An antenna has to point backward from the tail of a quadcopter and stay there through crashes.

Datum: the axis of the tail post, z from the craft's underside.
- The deck lies from z = 8 to 10.5. Its tail is a 4 mm radius round the axis, with flanks at 48 degrees to the centre line.
- The post stands from z = 10.5 to 33.5, 5.8 mm across at its ends and 4.4 mm between. It drops in from above after the mount is on.
- The roof starts at z = 33.5, with a 4.3 mm tail radius and flanks at 39.5 degrees. Both plates must seat on the post, not on the mount.
- An M3 screw with a 6.9 mm flange comes from below on the axis, tightened to 0.25 N m.

The antenna's stem is 3 to 3.5 mm. Its 1.1 mm lead has a connector that can't be threaded through. Cable ties 2.5 mm wide may be used. Expect mud and tugs on the antenna. 400 a year.

A tube, a sleeve and a V-shaped shield in one piece suit powder printing. PA12 is tough, but too stiff to grip by stretch, so every hold has to be positive.

A floor 1.2 mm thick reaches under the deck, where the screw clamps it. At 0.25 N m that is about 417 N over 28.3 mm² of flange, or 15 MPa, which nylon bears. A V-shaped seat on the deck's two flanks stops the mount from turning. The sleeve has a 6.2 mm bore for the post and ends 0.2 mm below the roof.

The tube is 13 mm long with a 3.8 mm bore, and points back and 17 degrees up. A slit 1.3 mm wide runs its whole length, so the lead is laid in from the side with its connector on. A cable tie passes through a 3 mm way, 6.8 mm from the mouth, and draws the stem against the wall. A second window takes a tie round the post for the lead.

CAD program (build123d, mm):

```python
"""Antenna mount. A sleeve on the tail standoff, a V-shaped shield round the tails of both plates, and the antenna's tube."""

import math
from typing import NamedTuple
from build123d import *

class Lobe(NamedTuple):
    """A round end of an outline, about a centre. The other stations of an outline are corners (x, y, radius)."""
    x: float
    y: float
    r: float


PLATE_T = 2.5
ARM_T = 5.5
STANDOFF_L = 23
EDGE = 0.4  # edges less than this below the shield's top are left out of the blend round the tube
LEAD_IN = 0.3  # at the mouths of bores and pockets and the ends of pins
ARM_Z = PLATE_T
MIDDLE_Z = ARM_Z + ARM_T
DECK_Z = MIDDLE_Z + PLATE_T
TOP_Z = DECK_Z + STANDOFF_L
PAD_Z = TOP_Z + PLATE_T
PRINTED_CLEAR_D = 3.4  # for the M3 screw through the floor
POST_X, POST_Y = 30.2, 20.6  # outer arm screw and its standoff
TAIL_X = 62.7
NOTCH_X, NOTCH_R = 21, 7.5  # between two arms
WAIST_Y = 19.3
MIDDLE_LOBE_R = 7.4
TOP_LOBE_R = 4.3
MIDDLE_HALF = [Lobe(TAIL_X, 0, 4), (52.8, 17, 4), (40.3, 17.7, 10), Lobe(POST_X, POST_Y, MIDDLE_LOBE_R), (19.5, WAIST_Y, 12),
               (3.7, WAIST_Y, 2), (0, 23.1, 1), (-3.7, WAIST_Y, 2), (-19.5, WAIST_Y, 12), Lobe(-POST_X, POST_Y, MIDDLE_LOBE_R),
               (-NOTCH_X, 0, NOTCH_R)]
STANDOFF_D = 4.4
FLOOR_T = 1.2
SHIELD_Z = (MIDDLE_Z - FLOOR_T, 34.9)
SHIELD_REAR_X, SHIELD_T, SHIELD_PLAY = 7.5, 2.8, 0.2
SHIELD_CORNER_R, SHIELD_EDGE_R, SHIELD_BLEND_R = 2.5, 0.5, 1.5
SHIELD_FLANK = 39.5  # as the tail of the top plate
WING_L = (3.2, 5.8)  # along the flank, at the bottom and at the top
SLEEVE_D = 9.4
SLEEVE_BORE_D, SLEEVE_PLAY = 6.2, 0.2  # at each end, so that the plates seat on the standoff
SLEEVE_OPENING = [(-5, 12.6), (-1.9, 14.6), (-1.9, 28), (-5, 29.6)]  # in x and z: it leaves a ring at each end
TUBE_END, TUBE_TILT, TUBE_D, TUBE_L = (12.7, 5.7, 27.2), 17, 7.6, 13
TUBE_BORE_D, TUBE_SLIT_W = 3.8, 1.3  # the slit runs the whole length and out through the wing: the lead is laid in from the side
STEM_TIE_AT, STEM_TIE_W = 6.8, 3  # from the tube's mouth
STEM_TIE_SILL = 1.2  # above the tube's axis, where the tie goes in
GUSSET_W = 3.6
TIE_Z, TIE_W, TIE_H = 17.2, 3.4, 4  # window for a cable tie
TIE_WAY = 1.4  # a groove in the sleeve leads a tie of 2.5 x 1.1 round the standoff's waist


def flipped(stations):
    """The same stations on the other side of the x axis, in the opposite order."""
    return [Lobe(s.x, -s.y, s.r) if isinstance(s, Lobe) else (s[0], -s[1], s[2]) for s in reversed(stations)]


def whole(half):
    return half + flipped([s for s in half if s[1]])


def outline(stations):
    """A face of straight lines and tangent arcs through corners and round lobes; past lobes it runs counter-clockwise."""
    spots = [(Vector(s[0], s[1]), s.r if isinstance(s, Lobe) else 0) for s in stations]
    ways = [(b - a).normalized().rotate(Axis.Z, math.degrees(math.asin((ra - rb) / (b - a).length)))
            for (a, ra), (b, rb) in zip(spots, spots[1:] + spots[:1])]
    bends = []
    for station, (at, lobe), come, go in zip(stations, spots, ways[-1:] + ways, ways):
        if lobe:
            bends.append((at + come.rotate(Axis.Z, -90) * lobe, come, at + go.rotate(Axis.Z, -90) * lobe))
        else:
            lead = station[2] * math.tan(math.radians(come.get_angle(go)) / 2)
            bends.append((at - come * lead, come, at + go * lead))
    edges = []
    for (start, come, end), following in zip(bends, bends[1:] + bends[:1]):
        if start != end:
            edges.append(Edge.make_tangent_arc(start, come, end))
        edges.append(Edge.make_line(end, following[0]))
    face = Face(Wire(edges))
    return face if face.normal_at().Z > 0 else -face


def side_plane(y):
    """A sketch plane at y with the frame's x and z as its axes; it faces -y."""
    return Plane.XZ.offset(-y)


def on_flank(across, along):
    """A place by the tail: across the flank from the standoff, and along it toward the nose."""
    p = Vector(across, along).rotate(Axis.Z, 90 - SHIELD_FLANK)
    return p.X, p.Y


inside = TOP_LOBE_R + SHIELD_PLAY
middle, outside = inside + SHIELD_T / 2, inside + SHIELD_T
flank = math.radians(SHIELD_FLANK)
rear = (SHIELD_REAR_X, (outside - SHIELD_REAR_X * math.sin(flank)) / math.cos(flank), SHIELD_CORNER_R)
hollow = (inside / math.sin(flank), 0, inside)
mouth = Plane(TUBE_END, x_dir=(0, 1, 0), z_dir=Vector(1, 0, 0).rotate(Axis.Y, -TUBE_TILT))
bore, wall, through = TUBE_BORE_D / 2, TUBE_D / 2, TUBE_L + TUBE_D / 2
crest = mouth.from_local_coords((0, wall))
with BuildPart() as tube:
    with BuildSketch(mouth) as section:  # the tube and its gusset
        Circle(wall)
        Rectangle(GUSSET_W, TUBE_L, align=(Align.CENTER, Align.MIN))
        fillet([v for v in section.vertices() if 1 < v.Y < wall], SHIELD_BLEND_R)
    extrude(amount=-TUBE_L)
    with BuildSketch(side_plane(TUBE_END[1])):  # the gusset's back
        Polygon((-TUBE_L, SHIELD_Z[1]), (SHIELD_REAR_X, SHIELD_Z[1]), (crest.X, crest.Z), (through, crest.Z), (0, 2 * PAD_Z), align=None)
    extrude(amount=TUBE_D, both=True, mode=Mode.SUBTRACT)
    extrude(outline(whole([(middle / math.sin(flank), 0, 0), (*on_flank(middle, TUBE_L), 0)])), PAD_Z, mode=Mode.SUBTRACT)
with BuildPart() as sleeve:
    with BuildSketch(Plane.XY.offset(SHIELD_Z[0])):
        add(outline(whole([(*on_flank(middle, -2.5), 0), (*on_flank(middle, WING_L[0] - 1), 0), Lobe(0, 0, SLEEVE_D / 2)])))
    extrude(amount=TOP_Z - SLEEVE_PLAY - SHIELD_Z[0])
    with BuildSketch(side_plane(0)):
        Polygon(*SLEEVE_OPENING, align=None)
    extrude(amount=SLEEVE_D, both=True, mode=Mode.SUBTRACT)
    with Locations((0, 0, TOP_Z - SLEEVE_PLAY)):
        CounterSinkHole(SLEEVE_BORE_D / 2, SLEEVE_BORE_D / 2 + LEAD_IN, STANDOFF_L, 90)
        Hole(PRINTED_CLEAR_D / 2, TOP_Z)
with BuildPart() as mount:
    loft([Pos(0, 0, z) * outline(whole([rear, (*on_flank(outside, wing), 1), (*on_flank(inside, wing + 0.8), 0.6), hollow]))
          for z, wing in zip(SHIELD_Z, WING_L)], ruled=True)
    fillet(mount.edges().group_by(Axis.Z)[0], SHIELD_EDGE_R)
    add(tube.part)
    fillet([e for e in mount.edges(Select.NEW) if e.center().Y < TUBE_END[1] and e.center().Z < SHIELD_Z[1] - EDGE], SHIELD_BLEND_R)
    add(sleeve.part)
    with BuildSketch(Plane.XY.offset(MIDDLE_Z)):  # the tail of the middle plate seats on both flanks, which keeps the mount from turning
        with Locations((-TAIL_X, 0)):
            add(outline(whole(MIDDLE_HALF)))
    extrude(amount=PLATE_T + SLEEVE_PLAY, mode=Mode.SUBTRACT)
    with Locations(mouth):
        CounterSinkHole(bore, bore + LEAD_IN, through, 90)  # the lead goes on into the frame
    with BuildSketch(mouth):  # the slit turns outward under the tube
        Rectangle(TUBE_SLIT_W, wall, align=(Align.CENTER, Align.MAX))
        with Locations((-TUBE_SLIT_W / 2, LEAD_IN - wall)):
            Rectangle(TUBE_D, TUBE_SLIT_W + LEAD_IN, align=(Align.MIN, Align.MAX))
    extrude(amount=-through, mode=Mode.SUBTRACT)
    with Locations(mouth.offset(-TUBE_L)):  # beside the bore the wing ends with the tube
        Box(TUBE_D, wall, wall, align=(Align.MIN, Align.MAX, Align.MAX), mode=Mode.SUBTRACT)
    with BuildSketch(mouth.offset(-STEM_TIE_AT)):  # the tie goes in over the outer wall, round the stem and out by the slit
        Circle(bore + TIE_WAY)
        Rectangle(TUBE_D, bore + TIE_WAY, align=(Align.MIN, Align.MIN))
        Rectangle(bore, wall + TUBE_SLIT_W, align=(Align.MAX, Align.MAX))
        with Locations((0, STEM_TIE_SILL)):
            Rectangle(TUBE_D, TUBE_D, align=(Align.MIN, Align.MAX), mode=Mode.SUBTRACT)
    extrude(amount=-STEM_TIE_W, mode=Mode.SUBTRACT)
    with Locations((SHIELD_REAR_X, 0, TIE_Z)):
        Box(2 * SHIELD_REAR_X, TIE_W, TIE_H, mode=Mode.SUBTRACT)
    with Locations((0, 0, TIE_Z)):
        Cylinder(STANDOFF_D / 2 + TIE_WAY, TIE_H, mode=Mode.SUBTRACT)

result = mount.part
```
